The barrel guides a hammer's piston and holds its front end. Datum: housing mouth, x rearwards, in mm; angles from the top, anticlockwise seen from behind.

- Housing: M40 × 1.5, 19 deep; Ø40 bore to x 62, Ø38 from x 65. Exhaust collects at x 17–63, supply lies behind x 72; keep them apart.
- Valve blocks, Ø35, clamped at x 83 with 60 N m. On radius 13.5 they have a Ø4.5 return hole at 270°, and dowels Ø3 at 22° and Ø2 at 158°. Return air must reach the bore's front.
- Piston: Ø18.97 × 36, about 3 J a blow, 65 a second. Give it room for 51 of travel.
- Driver: Ø10.2 shank ending at x −4, flange resting at x −64.
- Spacer: M24 × 2, shoulder at x −47.
- Needle tube: Ø36 bore, mouth at x −40.
- Channel plug: Ø4.03 h6 × 3.8, pressed in from outside at x −5 and 270°, wet with sealing compound.

Oily, wet air, 6.2 bar. 10,000 a year.

The bores need a hard skin and the threads a tough body, so I use 16MnCr5, case-hardened in the bores to 58 HRC with the outside kept soft. It is turned, drilled in a jig, honed and blackened.

The 19 mm bore runs from x −8 to 83. Exhaust ports of 5 mm at x 23 and 6 mm at x 39 open downwards. The piston's tail starts to clear the rear one about 10 mm before the blow.

Return air runs in a channel drilled from the rear face, 4.5 mm and then 4 mm, to a cross drilling at x −5. That drilling comes in from the barrel's side, ahead of the housing, so the channel plug must shut its outer end, or the return air blows out there. The hole is held to 4.00–4.02 mm for the plug's press fit. At 4.5 mm the channel leaves 1.75 mm of wall on both sides, inside a 35 mm waist that also gives the exhaust its ring space. An O-ring land at x 65 to 71 parts exhaust from supply.

The driver's socket is 10.3 mm and 56 mm long, for a straight blow. Spanner flats of 27 mm lie ahead of x −41, hidden by the needle tube.

The model, in OpenSCAD:

```openscad
// Barrel.

$fn = 96;
eps = 0.01;

EDGE = 0.5;
THREAD_D = 40;
SEAL_D = 38;
SEAL_X = 65;
GLAND_W = 2.15;
GLAND_DEPTH = 1.2;
BARREL_D = 38;
TAPER_X = -33;
TAPER_R = 22;
TAPER_STEPS = 24;
// nose thread for the spacer
NOSE_D = 24;
NOSE_P = 2;
NOSE_X = -64;
SHOULDER_X = -47;
NOSE_RELIEF_W = 3.15;
// spanner flats, inside the tube's mouth
FLATS_AF = 27;
FLATS_X = -41;
THREAD_X = 1;
WAIST_D = 35;
WAIST_X = 17;
LAND_L = 6;
BARREL_END = 83;
// piston bore; exhaust ports as [x, d]
BORE_D = 19;
BORE_X = -8;
PORTS = [[23, 5], [39, 6]];
CROSS_D = 4;
PLUG_X = BORE_X + 3;
// stepped return channel as [d, x]; the second step takes an extra-long drill
CHANNEL_R = 13.5;
CHANNEL_STEPS = [[4.5, 38.5], [4, PLUG_X - 1]];
// thick and thin dowel as [d, angle]; unlike, so that the blocks fit one way only
DOWEL_SIZES = [[3, 22], [2, 158]];
DOWEL_DEPTH = 6;
SOCKET_D = 10.3;
SHANK_R = 2;
LAND_D = SEAL_D - 0.15;

function polar(r, angle) = [r * cos(angle), r * sin(angle)];

DOWELS = [for (size = DOWEL_SIZES) [size[0], polar(CHANNEL_R, size[1])]];
CHANNEL = [0, -CHANNEL_R];

function radii(outline) = [for (p = outline) [p[1] / 2, p[0]]];

// Closes an outline of [x, diameter] along the axis.
function solid(outline) =
    concat([[outline[0][0], 0]], outline, [[outline[len(outline) - 1][0], 0]]);

// Diameter of the rounded taper at x.
function taper_d(x) =
    BARREL_D - 2 * TAPER_R + 2 * sqrt(pow(TAPER_R, 2) - pow(TAPER_X - x, 2));

// Revolves a profile of (radius, x) about X.
module turn() {
    rotate([0, 90, 0])
        rotate_extrude()
            children();
}

// Profile of a groove, open to the outside.
module groove(x0, x1, d) {
    translate([d / 2, x0])
        square([10, x1 - x0]);
}

// A drilled hole; point is the drill's angle, or 0 for a flat floor.
module drill(at, along, d, depth, point = 0) {
    tip = point > 0 ? d / 2 / tan(point / 2) : 0;
    translate(at)
        rotate([0, acos(along[2]), atan2(along[1], along[0])])
            rotate_extrude()
                polygon([[0, -eps], [d / 2, -eps], [d / 2, depth], [0, depth + tip]]);
}

NOSE_CORE = NOSE_D - 1.5 * NOSE_P;
BARREL_NOSE = [
    [NOSE_X, NOSE_CORE],
    [NOSE_X + 0.75 * NOSE_P, NOSE_D],
    [SHOULDER_X, NOSE_D]
];
BARREL_TAPER = [
    for (i = [0 : TAPER_STEPS])
        let (x = SHOULDER_X + (TAPER_X - SHOULDER_X) * i / TAPER_STEPS)
            [x, taper_d(x)]
];
BARREL_THREAD = [
    [THREAD_X, BARREL_D],
    [THREAD_X + 1, THREAD_D],
    [WAIST_X - 2.5, THREAD_D]
];
BARREL_TAIL = [
    [WAIST_X, WAIST_D],
    [SEAL_X - 2, WAIST_D],
    [SEAL_X + 0.5, LAND_D],
    [SEAL_X + LAND_L, LAND_D],
    [SEAL_X + LAND_L + 1, WAIST_D],
    [BARREL_END - EDGE, WAIST_D],
    [BARREL_END, WAIST_D - 2 * EDGE]
];

module body() {
    turn()
        difference() {
            polygon(radii(solid(concat(BARREL_NOSE, BARREL_TAPER, BARREL_THREAD, BARREL_TAIL))));
            groove(SHOULDER_X - NOSE_RELIEF_W, SHOULDER_X, NOSE_CORE);
            groove(SEAL_X + (LAND_L - GLAND_W) / 2, SEAL_X + (LAND_L + GLAND_W) / 2, SEAL_D - 2 * GLAND_DEPTH);
        }
}

module flats() {
    for (side = [-1, 1])
        translate([(NOSE_X + FLATS_X) / 2, side * (FLATS_AF + BARREL_D) / 2, 0])
            cube([FLATS_X - NOSE_X, BARREL_D, BARREL_D], center = true);
}

module bore() {
    turn()
        polygon(radii(solid([
            [NOSE_X - eps, SOCKET_D + 2 * SHANK_R],
            [NOSE_X, SOCKET_D + 2 * SHANK_R],
            [NOSE_X + SHANK_R, SOCKET_D],
            [BORE_X, SOCKET_D],
            [BORE_X, BORE_D],
            [BARREL_END - EDGE, BORE_D],
            [BARREL_END, BORE_D + 2 * EDGE],
            [BARREL_END + eps, BORE_D + 2 * EDGE]
        ])));
}

module barrel() {
    difference() {
        body();
        flats();
        bore();
        // breaks the edge on which the piston lands
        drill([BORE_X + 1, 0, 0], [-1, 0, 0], SOCKET_D + 2 * EDGE, 1, 118);
        for (port = PORTS)
            drill([port[0], 0, 0], [0, -1, 0], port[1], BARREL_D);
        for (step = CHANNEL_STEPS)
            drill([BARREL_END, CHANNEL[0], CHANNEL[1]], [-1, 0, 0], step[0], BARREL_END - step[1], 118);
        drill([PLUG_X, 0, 0], [0, 0, -1], CROSS_D, BARREL_D);
        for (dowel = DOWELS)
            drill([BARREL_END, dowel[1][0], dowel[1][1]], [-1, 0, 0], dowel[0], DOWEL_DEPTH, 118);
    }
}

barrel();
```
